- Carries and drives one rear wheel of a robot; 1,000 a year.
- Datum: the motor side of the inner bearing, with plus toward the wheel.
- Two bearings, 12 x 28 x 8 mm, at 0 to 8 and 19.8 to 27.8. Loose spacers fill the gaps up to the hub.
- The wheel's hub has a 12 mm bore, lies at 30.8 to 49.8, and takes a 4 x 4 x 16 key. A washer on its outer end, with an M5 screw into the shaft, draws the whole stack together.
- A clamping coupling with a 15 mm bore and a 5 x 5 x 12 key lies at -18.7 to -4.7.
- Torque: 4.4 N·m rated, 12.5 peak, both ways. Knock: 1.5 kN across the shaft at 35.8, the tyre's middle.

The knock bends the shaft most at the outer bearing: 1.5 kN x 12 mm = 18 N·m, or 106 MPa in 12 mm. C45 bears that without hardening. The shaft is turned from bar, and ground where bearings, hub and coupling sit.

Toward the motor it thickens to 15 mm over 18 mm. This one step is both the shoulder for the inner bearing and the seat in the coupling.

The shaft is 66.8 mm long and ends 1 mm inside the hub, so the washer presses on the hub and not on the shaft. The M5 thread is 11 mm deep and starts in a centre hole, which also holds that end for grinding. The motor end has a 60° centre 6 mm wide as well, with a 2.5 mm pilot hole that keeps the grinder's point off the bottom. With a flat end there, the shaft couldn't be held between centres, and its seats couldn't all be ground on one axis.

Both keyseats are closed at their ends and lie on the same side: 4 mm wide and 2.5 deep for the hub, 5 wide and 3 deep for the coupling.

CAD program (CadQuery, mm):

```python
"""Drive shaft.

Its motor end lies at z = 0 and the wheel is toward +z, so the brief's datum is at z = 18.
BLOCK_X and the places worked out from it, and COUPLING_KEY_X, count from the robot's centre line; the datum is at 216.2 there.
"""

from math import cos, radians
import cadquery as cq

PITCH = {3: 0.5, 4: 0.7, 5: 0.8, 6: 1, 8: 1.25, 10: 1.5}
LEAD_IN = 0.5
SHAFT_D = 12
WHEEL_BEARING = (12, 28, 8)
WHEEL_SEAT = 28  # a bearing block holds its two bearings 20 apart
END_FLOAT = 0.2  # between the bearings and their cover, which must not load the balls
BLOCK_X = 216
BLOCK_BOSS = (35, WHEEL_SEAT + 2)  # it reaches into the wheel's cup: diameter, and its end from the block's inner face
REAR_BEARINGS = (BLOCK_X + END_FLOAT, BLOCK_X + WHEEL_SEAT - WHEEL_BEARING[2])
HUB_X, HUB_FLANGE, HUB_PILOT = BLOCK_X + BLOCK_BOSS[1] + 1, (36, 11), (19.95, 8)  # diameter and length
HUB_L = HUB_FLANGE[1] + HUB_PILOT[1]
SHAFT_END, SHAFT_THREAD, SHAFT_CENTRE = HUB_X + HUB_L - 1, 11, 6
CENTRE_PILOT = (2.5, 6)  # at the motor end, where no thread makes room for the grinder's point: diameter and depth
DRIVE_HEAD = (15, 18)
DRIVE_X = REAR_BEARINGS[0] - DRIVE_HEAD[1]
HUB_KEY, HUB_KEY_X = (4, 16, 2.5), HUB_X + 8.5  # DIN 6885 A: width, length, depth in the shaft
COUPLING_KEY = (5, 12, 3)
COUPLING_KEY_X = 206


def core_depth(size, depth):
    """How deep the tap drill goes for a thread of that depth."""
    return depth + 3 * PITCH[size]


def tapped(body, face, size, depth):
    """A blind tapped hole in the middle of the body's end face."""
    return body.faces(face).workplane().cboreHole(size - PITCH[size], size, depth, core_depth(size, depth))


def centre_hole(d, z):
    """The 60 degree centre in a shaft's end, as the last two points of its outline."""
    return (d / 2, z), (0, z - d * cos(radians(30)))


def keyseat(d, z, key):
    """The cutter for a closed keyseat on the +x side of a shaft along z."""
    width, length, depth = key
    return cq.Workplane("YZ", origin=(d / 2 - depth, 0, z)).slot2D(length, width, 90).extrude(2 * depth)


def shaft_outline(head, length):
    """(radius, z) from the head's back to the wheel's end."""
    r, h = head[0] / 2, head[1]
    return [(r - LEAD_IN, 0), (r, LEAD_IN), (r, h), (SHAFT_D / 2, h), (SHAFT_D / 2, length - LEAD_IN), (SHAFT_D / 2 - LEAD_IN, length)]


length, (pilot, depth) = SHAFT_END - DRIVE_X, CENTRE_PILOT
motor_centre = [(0, depth + 0.3 * pilot), (pilot / 2, depth), (pilot / 2, (SHAFT_CENTRE - pilot) * cos(radians(30))), (SHAFT_CENTRE / 2, 0)]
shaft = (
    cq.Workplane("XZ")
    .polyline([*motor_centre, *shaft_outline(DRIVE_HEAD, length), *centre_hole(SHAFT_CENTRE, length)])
    .close()
    .revolve(360, (0, 0, 0), (0, 1, 0))
    .cut(keyseat(SHAFT_D, HUB_KEY_X - DRIVE_X, HUB_KEY))
    .cut(keyseat(DRIVE_HEAD[0], COUPLING_KEY_X - DRIVE_X, COUPLING_KEY))
)

result = tapped(shaft, ">Z", 5, SHAFT_THREAD)
```
